A kiosk door needs a stiff line below its window, but a sliding shutter interrupts it. Two of these rails, left and right, stiffen the door's sheet up to the shutter. A straight bar behind the shutter joins them.

- Outer end: welded to an upright whose inner face is 558.8 mm from the door's centreline. The upright is 30 mm deep.
- The shutter's drive needs the space up to 190 mm either side of the centreline.
- The bar is held by two M5 screws a side, 215 and 275 mm from the centreline, put in from the back. 
- Load: people lean on the door with 300 N at mid-span, so 150 N at each upright.
- 400 a year.

The rail fills the space between upright and shutter, 558.8 − 190 = 368.8 mm. A box tube of 30 x 20 x 1.5 mm in S235 stands with its 30 mm across the door's thickness. That matches the upright's depth and puts the stiffness where leaning bends it.

The highest bending is at the outer screw, 150 N x 294 mm = 44 N m. With the hole taken out, the section has about 840 mm³, so the stress is 53 MPa.

The tube is closed, so the bar's screws need blind rivet nuts. Two 7 mm holes take them, in the rear wall only, 25 and 85 mm from the inner end. They lie at mid-height, so the rail turned over serves the other side.

It is sawn, drilled, welded into the door and powder coated with it.

The model, in FreeCAD:

```python
"""Sill rail. Its origin is in the middle of the tube, 374.4 mm from the door's centreline; x points to the upright and y to the door's back."""

import FreeCAD as App
import Part
from FreeCAD import Vector

RIVET_NUT = 7  # hole for a blind rivet nut M5


def both(v):
    return -v, v


WIDTH = 1160
HALF = WIDTH / 2
SKIN = 1.2
STILE_W, STILE_D, STILE_WALL = 20, 30, 1.5
STILE_X = HALF - SKIN - STILE_W / 2
SILL_GAP = 190
SILL_BOLT_XS = (*both(215), *both(275))
SILL_RAIL_L = STILE_X - STILE_W / 2 - SILL_GAP


def rounded_bar(length, w, h, r):
    bar = Part.makeBox(length, w, h, Vector(-length / 2, -w / 2, -h / 2))
    return bar.makeFillet(r, [e for e in bar.Edges if e.BoundBox.XLength > length / 2])


def box_tube(length, w, h, wall):
    outer = rounded_bar(length, w, h, 2 * wall)
    return outer.cut(rounded_bar(length, w - 2 * wall, h - 2 * wall, wall))


SILL_NUTS = [(x - SILL_GAP - SILL_RAIL_L / 2, 0) for x in SILL_BOLT_XS if x > 0]

rail = box_tube(SILL_RAIL_L, STILE_D, STILE_W, STILE_WALL)
for x, z in SILL_NUTS:
    rail = rail.cut(Part.makeCylinder(RIVET_NUT / 2, STILE_D, Vector(x, 0, z), Vector(0, 1, 0)))

result = rail
Part.show(result)
```
